An arm that centres plant pots is set for height by sliding its outer upright on a fixed inner post, and this inner post is your part. It stands on the flat steel top of a moving carriage, which is the datum. The upright is 232 mm long and has a square bore of 42 mm. Its foot is 40 mm above the carriage at the basic setting, and it must rise 170 mm from there with at least 25 mm of your post, counting its cap, still inside. An M12 height screw comes down through its top and rests on a 6 mm cap that closes your post. At the basic setting this screw is fully in; above it, only an M8 bolt holds the upright, through its side 12 mm above its foot, by pressing on your post. The arm pushes sideways with 220 N, 254 mm above the carriage at the basic setting. Wet soil falls on it. We need 20 a year.

With the upright raised by 170 mm, the push acts 424 mm above the carriage: 220 N × 424 mm = 93 N m at the weld. A 40 × 40 × 3 mm square tube has a modulus of 4,660 mm³, so it sees 20 MPa. The size comes from the fit rather than from strength: 40 mm in a 42 mm bore leaves 1 mm a side, so paint and grit don't jam it, and the square section keeps the arm from turning.

The tube is 230 mm long. With its cap the top is at 236 mm, while the raised upright's foot is at 210, so 26 mm, cap included, stays inside.

It is sawn from S235 tube and welded to the carriage. It needs no holes, because the upright's bolt can press anywhere on its flat side.

The part in FreeCAD (millimetres):

```python
"""Stem."""

import FreeCAD as App
import Part
from FreeCAD import Vector

TUBE = 50
SIDE_MID_Z = 615
LIGHT, LIGHT_WALL = 40, 3  # the lighter square tube
RAIL = 60
RAIL_Z = SIDE_MID_Z + TUBE / 2 + RAIL / 2
CARRIAGE_H = 120
STEM_TOP = 960


def rounded_bar(w, h, radius, length):
    """Bar along z, centred on the axis, with its four long edges rounded."""
    bar = Part.makeBox(w, h, length, Vector(-w / 2, -h / 2, 0))
    long_edges = [e for e in bar.Edges if abs(e.CenterOfMass.z - length / 2) < 1e-6]
    return bar.makeFillet(radius, long_edges)


def box_tube(w, wall, length, h=None):
    """Cold-formed tube along z, EN 10219: the corners are twice the wall."""
    outer = rounded_bar(w, h or w, 2 * wall, length)
    inner = rounded_bar(w - 2 * wall, (h or w) - 2 * wall, wall, length)
    return outer.cut(inner)


STEM_FOOT = RAIL_Z + CARRIAGE_H / 2

stem = box_tube(LIGHT, LIGHT_WALL, STEM_TOP - STEM_FOOT)

result = stem
Part.show(result)
```
